Bolts through a drone's thin-walled legs would crush the tube when tightened. Design what goes inside to prevent it.

The leg is an aluminium tube, 18 mm outside and 15 mm inside. Measure down from its upper end. An M4 bolt crosses it front to back at 15 mm. Two more cross it sideways: an M4 at 64.2 mm, and an M5 at 119.2 mm that holds the tank. Allow about 1.5 kN of clamping force for each. The tank's share is about 120 N per leg in a hard landing.

The leg's upper end sits in a socket with an 18.1 mm bore, whose bottom is 2 mm above the tube's end. The part goes in from that end before the socket does, and must find its own height, since nobody can reach it afterwards. Every gram flies. We use 600 a year.

The part must back the tube wall at three bolts, so I make it one long liner instead of three short spacers that could slip out of place. It is turned from thick 6061-T6 tube.

The body is 14.8 mm across, 0.2 mm under the leg's bore, so it slides in yet supports the wall after hardly any squeeze. The 10 mm bore leaves 2.4 mm of wall and removes nearly half the weight of a solid rod.

An 18 mm head, 2 mm thick, hangs on the leg's end and fills the space to the socket's bottom. That sets the height of all three holes. The body runs 127.2 mm below the head, 8 mm past the tank bolt's centre.

The cross holes are 4.5, 4.5 and 5.5 mm, drilled in a jig. Once the first bolt is in, the core can't turn and the other holes line up. A small chamfer at the lower end helps it in.

The part in OpenSCAD (millimetres):

```openscad
/* Leg core. z runs up the leg's axis from the skid's axis at its foot; the leg's upper end, from which the bolts are measured down, is at z = LEG_END (459.2). */

$fn = 96;
eps = 0.01;

ARM_Z = 485;
CLEAR_4 = 4.5;  // clearance holes
CLEAR_5 = 5.5;
BOND = 0.2;
PLATE_T = 2.5;
CLAMP_H = 17;
DECK_Z = CLAMP_H + PLATE_T;
EDGE = 0.5;
SKID_Z = 15;
SPLAY = 21.5;
LEG_D = 18;
GEAR_WALL = 1.5;
TANK_BOLT_AT = 340;
BRACKET_BOLT_AT = 395;
// a thick liner hangs by its head in each leg and bears the bolts' squeeze; the socket's bolt clocks it
CORE_START = TANK_BOLT_AT - 8;
CORE_BORE = 10;
CORE_HEAD = 2;
SOCKET_L = 52;
SOCKET_DEPTH = 29;
SOCKET_BOLT_AT = 12;
LEG_L = (ARM_Z - DECK_Z - SKID_Z) / cos(SPLAY);
SOCKET_AT = LEG_L - SOCKET_L;
LEG_END = SOCKET_AT + SOCKET_DEPTH - CORE_HEAD;

LEG_HOLES = [
    [CLEAR_5, TANK_BOLT_AT, [0, 90, 0]],
    [CLEAR_4, BRACKET_BOLT_AT, [0, 90, 0]],
    [CLEAR_4, SOCKET_AT + SOCKET_BOLT_AT, [90, 0, 0]]
];  // size, place, turn; through both walls

r = (LEG_D - BOND) / 2 - GEAR_WALL;
bore = CORE_BORE / 2;
top = LEG_END + CORE_HEAD;

module core() {
    difference() {
        rotate_extrude()
            polygon([
                [bore, CORE_START],
                [r - EDGE, CORE_START],
                [r, CORE_START + EDGE],
                [r, LEG_END],
                [LEG_D / 2, LEG_END],
                [LEG_D / 2, top],
                [bore, top]
            ]);
        for (hole = LEG_HOLES)
            translate([0, 0, hole[1]])
                rotate(hole[2])
                    cylinder(d = hole[0], h = LEG_D + 2 * eps, center = true);
    }
}

core();
```
